This part holds the motor of a robot's shoulder joint on its reducer and keeps rotor and stator concentric. 200 a year. Datum: the reducer's rear face, z toward the motor.

Reducer: locating bore 64 mm, free down to z = -3; six M4 screws on a 77 mm circle come through it and reach 9 mm past the face. Front bearing 28 × 7 mm, inner ring 19.2 mm across, at z = 0 to 7, put in from the motor side and pushed toward the reducer with 90 N by a spring. Stator 69 mm across, z = 11 to 33, bonded. End shield: seats at z = 38 with a 69 mm spigot 3 mm long and four M3 screws on an 86 mm circle.

It carries only the motor's 0.6 Nm and the brake's 1.1 Nm, but must lead the motor's heat away. A fixed cover stands 51 mm from the axis.

All the fits are round and share one axis, so the housing is turned from 6061 bar. The aluminium leads the stator's heat out through a wall 15.5 mm thick, and anodising protects the outside.

The outside is 100 mm: that leaves 5.5 mm of metal beyond the M3 threads on the 86 mm circle, and 1 mm to the fixed cover. A spigot of 63.96 mm, 2 mm long, centres the housing in the reducer. Its floor, open to 22.2 mm, is also the shoulder that takes the bearing's 90 N and clears its inner ring.

Behind the bearing seat the bore opens to 65 mm, then to 69.05 mm from z = 11. The step stops the stator, and the 0.05 mm is for adhesive. The same bore runs on to the rear face and receives the end shield's spigot, so both bearings follow it. The M4 threads are 10 mm deep and the M3 threads 8.

CAD program (CadQuery, mm):

```python
"""Shoulder motor housing. The reducer's rear face, the brief's z = 0, lies at z = 49 here."""

import cadquery as cq

PITCH = {3: 0.5, 4: 0.7}
GLUE_GAP = 0.05
SLIP = 0.04
BEARING_FIT = 0.008
LEAD_IN = 0.5
REGISTER = 2

inner, outer, width = 19.2, 28 - BEARING_FIT, 7  # 6902 bearing: inner ring, N7 bore, width
spline_d = 64
gear_top, gear_pcd, gear_screw = 49, 77, 4
body_d, body_top = 100, 87
stator_d, stator_z = 69, 60
shield_pcd = 86

UP = (0, 0, 1)
DOWN = (0, 0, -1)


def disc(d, z0, z1):
    return cq.Workplane("XY", origin=(0, 0, z0)).circle(d / 2).extrude(z1 - z0)


def tapped(z, out, pcd, count, start, d, depth):
    """Blind threads, with the tap drill running on past them."""
    face = cq.Plane(origin=(0, 0, z), xDir=(1, 0, 0), normal=out)
    drill_d = round(d - PITCH[d], 1)
    threads = cq.Workplane(face).polarArray(pcd / 2, start, 360, count).circle(d / 2).extrude(-depth)
    drills = cq.Workplane(face).polarArray(pcd / 2, start, 360, count).circle(drill_d / 2).extrude(-(depth + 2 * PITCH[d]))
    return threads.union(drills)


spigot = disc(spline_d - SLIP, gear_top - REGISTER, gear_top).faces("<Z").edges().chamfer(LEAD_IN)
seat_top = gear_top + width + 1

part = (
    disc(body_d, gear_top, body_top)
    .faces("<Z").edges().chamfer(LEAD_IN)
    .union(spigot)
    .cut(disc(inner + 3, gear_top - REGISTER, gear_top))
    .cut(disc(outer, gear_top, seat_top))
    .cut(disc(stator_d - 4, seat_top, stator_z))
    .cut(disc(stator_d + GLUE_GAP, stator_z, body_top))
)

# Lead-ins of the stator bore, the body's top rim and the bearing seat
part = part.faces(">Z").edges().chamfer(LEAD_IN)
part = part.edges(
    cq.selectors.BoxSelector((-outer, -outer, seat_top - 0.1), (outer, outer, seat_top + 0.1), boundingbox=True)
).chamfer(LEAD_IN)

part = part.cut(tapped(gear_top, DOWN, gear_pcd, 6, 0, gear_screw, 10))
part = part.cut(tapped(body_top, UP, shield_pcd, 4, 45, 3, 8))

result = part
```
